The left half of a quadcopter's camera cage holds the tilting camera and must strike a wall before the lens does. From the craft's centre (x right as seen from ahead, y aft, z from the ground), its inner face is at x -10.9 and a side panel closes on its outer face at x -17.2; it stands on the bottom plate at z 8 with M3 screws at x -14.5, y -60.5 and -67.5, and carries the 2.5 mm top plate, flush, at z 41 with a screw at y -60.5 and a front end at y -70.5. The camera pivots on an M2 screw at y -77, z 22.5, its lens sweeping a 17.3 mm radius, against a soft cheek with its outer face at x -12.3 that must not turn; a crossbar's M3 screw passes at y -92, z 13, a 2 mm stop pin sits at y -66.4, z 23.2, and 2,000 are needed a year.

This plate takes the worst of a nose-first crash and has threads in its edges, so it is milled from 7075 aluminium. The 6.3 mm between its faces leaves 1.2 mm of metal outside the M3 threads.

The nose reaches y -97, 20 mm ahead of the pivot, so the lens stays at least 2.7 mm behind it at every tilt. A step at the top takes the plate's front end flush, with 0.1 mm of play.

Inside, a pocket 1.4 mm deep seats the cheek. Outside, a relief 3.4 mm deep sinks the camera screw's head and leaves a web of 1.5 mm. A four-sided window through this web takes a key on the cheek, which stops it turning. A second window low down saves mass.

The stop pin sits behind the relief, where the plate has its full thickness to hold it.

The part in CadQuery (millimetres):

```python
"""Cage left."""

import math
import cadquery as cq

FOOT_HEIGHT, PLATE_T, ARM_T, BAY, TOP_T = 5, 3, 5, 25, 2.5
Z_FLOOR = FOOT_HEIGHT + PLATE_T
Z_DECK = Z_FLOOR + ARM_T
Z_BAY = Z_DECK + PLATE_T
Z_ROOF = Z_BAY + BAY
Z_TOP = Z_ROOF + TOP_T
M3_CLEAR = 3.2
M2_CLEAR = 2.2
POST_X = 14.5
CAGE_TOP_Y = -60.5
CAGE_FOOT_YS = (-60.5, -67.5)
TOP_FRONT = -70.5
CAGE_IN, CAGE_SEAT, CAGE_OUT = 10.9, 12.3, 17.2
CAGE_THREAD, CAGE_DRILL = 6.5, 8
CAGE_SHOULDER = (TOP_FRONT - 0.1, Z_ROOF)  # the top plate lies in a step, flush with the cage's crest
CAGE_BACK = CAGE_TOP_Y + 3.5
CAGE_PROFILE = [(CAGE_BACK, Z_FLOOR, 1), (CAGE_BACK, 17.5, 1), (-63.5, 17.5, 2.5), (-63.5, 31.5, 2.5), (CAGE_BACK, 31.5, 1), (CAGE_BACK, Z_ROOF), CAGE_SHOULDER, (CAGE_SHOULDER[0], Z_TOP),
                (-72.5, Z_TOP, 1), (-91, 35.4, 1), (-92.5, 21.4, 3), (-97, 16.8, 3), (-97, 11, 3.2), (-86, Z_FLOOR, 10)]  # its nose stands ahead of the lens at every tilt
CAGE_WINDOW = [(-82.5, 18.5), (-79.5, 32.5), (-87, 30.8), (-88.3, 20.5)]
CAGE_SLOT = [(-84.5, 12), (-72.5, 12), (-71.5, 17.3), (-82, 17.3)]  # for lightness
CAGE_POCKET = [(-101, 16.1), (-90.3, 16.1), (-80, 13), (-68.5, 13, 2.5), (-68.5, 36.2, 2.5), (-101, 36.2)]
CAGE_RELIEF, RELIEF_DEPTH = [(-70.8, 10.5), (-68.8, 19), (-68.8, 39.5), (-73, 41), (-88.8, 33.8), (-90.2, 20), (-86, 10.8)], 3.4
CAMERA_AT = (-77, 22.5)
CAMERA_BACK = 6
LENS_D = 14
CROSSBAR_D = 5
CROSSBAR_AT = (-92, CAMERA_AT[1] - (LENS_D + CROSSBAR_D) / 2)  # the lens rests on it when level
TILT_MAX = 45
PIN_D = 2
PIN_LEVER = 8
TILT_COS, TILT_SIN = math.cos(math.radians(TILT_MAX)), math.sin(math.radians(TILT_MAX))
PIN_AT = (CAMERA_AT[0] + (CAMERA_BACK + PIN_D / 2) * TILT_COS + PIN_LEVER * TILT_SIN,
          CAMERA_AT[1] - (CAMERA_BACK + PIN_D / 2) * TILT_SIN + PIN_LEVER * TILT_COS)


def outline(workplane, corners, radius=0.0):
    """A closed wire on the workplane through corners (a, b) or (a, b, radius)."""
    path = None
    for before, here, after in zip(corners[-1:] + corners[:-1], corners, corners[1:] + corners[:1]):
        p, r = cq.Vector(*here[:2]), here[2] if len(here) > 2 else radius
        a, b = (cq.Vector(*before[:2]) - p).normalized(), (cq.Vector(*after[:2]) - p).normalized()
        half = math.acos(max(-1, min(1, a.dot(b)))) / 2
        back = r / math.tan(half)
        start, end = p + a * back, p + b * back
        path = workplane.moveTo(start.x, start.y) if path is None else path.lineTo(start.x, start.y)
        if r > 0:
            middle = p + (a + b).normalized() * (r / math.sin(half) - r)
            path = path.threePointArc((middle.x, middle.y), (end.x, end.y))
    return path.close()


def side(x):
    return cq.Workplane("YZ", origin=(x, 0, 0))


def turned(profile):
    """A solid of revolution about Z from (radius, z) corners."""
    return cq.Workplane("XZ").polyline(profile).close().revolve(360, (0, 0, 0), (0, 1, 0))


def make_cage_right():
    width = CAGE_OUT - CAGE_IN
    cage = (
        outline(side(CAGE_IN), CAGE_PROFILE).extrude(width)
        .cut(outline(side(CAGE_IN), CAGE_WINDOW, 2.5).extrude(width))
        .cut(outline(side(CAGE_IN), CAGE_SLOT, 2.5).extrude(width))
    )
    for at, diameter in ((CROSSBAR_AT, M3_CLEAR), (CAMERA_AT, M2_CLEAR), (PIN_AT, PIN_D)):
        cage = cage.cut(side(CAGE_IN).moveTo(*at).circle(diameter / 2).extrude(width))
    cage = cage.cut(outline(side(CAGE_IN), CAGE_POCKET).extrude(CAGE_SEAT - CAGE_IN))
    cage = cage.cut(outline(side(CAGE_OUT), CAGE_RELIEF, 2.5).extrude(-RELIEF_DEPTH))
    tapped = turned([(0, 0), (1.5, 0), (1.5, CAGE_THREAD), (1.25, CAGE_THREAD), (1.25, CAGE_DRILL), (0, CAGE_DRILL + 0.75)])
    for y in CAGE_FOOT_YS:
        cage = cage.cut(tapped.translate((POST_X, y, Z_FLOOR)))
    return cage.cut(tapped.rotate((0, 0, 0), (1, 0, 0), 180).translate((POST_X, CAGE_TOP_Y, Z_ROOF)))


result = make_cage_right().mirror("YZ")
```
